One jaw of a small gripper swings by 120 degrees on a fixed upright axle, and this piece is that axle. It stands in an aluminium plate 1.5 mm thick, in a 5.0 mm hole. The jaw brings a brass bush, 5.0 mm in the bore and 9 mm long, with a 9 mm flange at its lower end. The flange's underside must run 1.0 mm above the plate. An M3 x 5 screw with a 7 mm head keeps the jaw on and must not clamp it. The jaw's tip, 52 mm out, may droop by 0.5 mm at most. The load is 17 N sideways, about 4 mm above the plate. The gripper is used indoors by children, and 20,000 are made a year.

Droop decides the fit. Over a 9 mm bush, 0.5 mm at 52 mm allows 0.5 x 9 / 52 = 0.087 mm of play. I make the journal 4.93 mm, which gives 0.07 mm and still leaves something for the bush to close when it is pressed into its jaw.

The post is turned, so that journal and collar are cut in one set-up and are square to each other. The steel is soft C10C, because the tail has to be rolled over, and it is nickel plated. An 8 mm collar, 1.0 mm high, seats on the plate and carries the bush's flange. Below it, a 5.04 mm spigot is pressed into the plate, and its hollow tail is riveted to 6.4 mm underneath. The model shows the tail as riveted. It is turned straight, to pass the hole, and stands out about 1.2 mm below the plate before it is rolled over: the rim takes 11.5 mm³, and the tail's section is 9.8 mm².

The journal ends 0.15 mm above the bush. The screw tightens against that end, so its head retains the jaw and leaves it free. The thread is 6.5 mm deep for the 5 mm screw.

The model, in build123d:

```python
"""Pivot post. Pressed into the bottom panel and riveted; the screw seats on the journal's end, so that the bush stays free."""

import math
from build123d import *

LEAD_IN = 0.3
SHEET = 1.5
JOURNAL_D, JOURNAL_PLAY, JOURNAL_FLOAT, POST_GRIP, POST_THREAD, COLLAR_D, COLLAR_H = 5, 0.07, 0.15, 0.04, 6.5, 8, 1  # pivot post; its play leaves room for the bush to close as it is pressed in
TAIL_BORE, TAIL_BORE_TOP, RIVET_D, RIVET_H = 3.6, -1, 6.4, 0.55  # its hollow tail is rolled over under the panel
BUSH_L = 9
CORE_D = 2.5  # of M3


def outline(corners, plane=Plane.XY):
    """A face on the plane from corners (x, y) or (x, y, radius)."""
    points, ends = [Vector(c[0], c[1]) for c in corners], []
    for k, corner in enumerate(corners):
        p, r = points[k], corner[2] if len(corner) > 2 else 0
        a, b = (points[k - 1] - p).normalized(), (points[(k + 1) % len(points)] - p).normalized()
        half = math.radians(a.get_angle(b)) / 2
        reach = r / math.tan(half)
        ends.append((p + a * reach, p + (a + b).normalized() * (r / math.sin(half) - r), p + b * reach) if r else (p, None, p))
    edges = []
    for (start, middle, end), following in zip(ends, ends[1:] + ends[:1]):
        if middle is not None:
            edges.append(Edge.make_three_point_arc(start, middle, end))
        if (following[0] - end).length > 1e-6:
            edges.append(Edge.make_line(end, following[0]))
    face = Face(Wire(edges))
    return plane * (face if face.normal_at().Z > 0 else -face)


def rounds(places, d, z0, z1, mode=Mode.ADD):
    """Upright round bosses, or holes, at each place (x, y)."""
    with Locations(*[(x, y, (z0 + z1) / 2) for x, y in places]):
        Cylinder(d / 2, abs(z1 - z0), mode=mode)


def turned(profile, mode=Mode.ADD):
    """A feature revolved about z from corners (r, z)."""
    revolve(outline(profile, Plane.XZ), Axis.Z, mode=mode)


SPIGOT_D, POST_TOP = JOURNAL_D + POST_GRIP, COLLAR_H + BUSH_L + JOURNAL_FLOAT
tail = [(TAIL_BORE / 2, -SHEET - RIVET_H, 0.3), (RIVET_D / 2, -SHEET - RIVET_H, 0.3), (RIVET_D / 2, -SHEET), (SPIGOT_D / 2, -SHEET)]

journal, c = (JOURNAL_D - JOURNAL_PLAY) / 2, LEAD_IN
with BuildPart() as post:
    turned([(CORE_D / 2, TAIL_BORE_TOP), (TAIL_BORE / 2, TAIL_BORE_TOP), *tail, (SPIGOT_D / 2, 0), (COLLAR_D / 2, 0), (COLLAR_D / 2, COLLAR_H),
            (journal, COLLAR_H), (journal, POST_TOP - c), (journal - c, POST_TOP), (CORE_D / 2, POST_TOP)])
    rounds([(0, 0)], 3, POST_TOP - POST_THREAD, POST_TOP, Mode.SUBTRACT)  # tapped M3

result = post.part
```
